- Visible end cover of the motor hub on a desktop camera. It should look like finely turned metal.
- Seat: a round recess in the hub, Ø19.4 mm and 0.6 mm deep, with a ledge about 0.37 mm wide round an open bore. The recess floor is the datum.
- A cable harness passes behind it, 0.15 mm below the datum.
- It should end flush with the hub.
- Fingers press on it, with perhaps 20 N at the middle.
- 200,000 a year.

Turning every cap would give the look, but at 200,000 a year a press does it faster. The disc is blanked from 5052-H32 sheet, its rings are coined, and it is anodised.

It is 19.3 mm across, which leaves 0.05 mm all round in the recess, and 0.6 mm thick to end flush. A fingertip of 20 N bows such a disc by about 0.06 mm, so it stays off the harness.

The 46 rings are V-grooves at 0.2 mm pitch, only 0.02 mm deep. That is enough to catch light, takes little coining force and barely weakens the sheet. The last one lies at 9.3 mm radius, which leaves a plain rim at the edge. The back stays flat for the adhesive on the narrow ledge.

The model, in build123d:

```python
"""Hub cap."""

from typing import NamedTuple
from build123d import *

class Rings(NamedTuple):
    """Fine concentric grooves, by the radius of the first and the last."""
    first: float
    last: float
    pitch: float
    width: float
    depth: float


CAP_D = 19.4
CAP_T = 0.6
HUB_RINGS = Rings(0.3, 9.4, 0.2, 0.17, 0.02)
UP = (Align.CENTER, Align.CENTER, Align.MIN)


def ring_radii(pattern):
    return [pattern.first + k * pattern.pitch for k in range(int((pattern.last - pattern.first) / pattern.pitch) + 1)]


def rings(pattern, z):
    """The section of concentric grooves in the face at z."""
    with BuildSketch(Plane.XZ) as grooves:
        with Locations([(r, z) for r in ring_radii(pattern)]):
            Polygon((-pattern.width / 2, 0.01), (0, -pattern.depth), (pattern.width / 2, 0.01), align=None)
    return grooves.sketch


def hub_cap_blank():
    with BuildPart() as blank:
        Cylinder(CAP_D / 2 - 0.05, CAP_T, align=UP)
    return blank.part


with BuildPart() as cap:
    add(hub_cap_blank())
    revolve(rings(HUB_RINGS, CAP_T), Axis.Z, mode=Mode.SUBTRACT)

result = cap.part
```
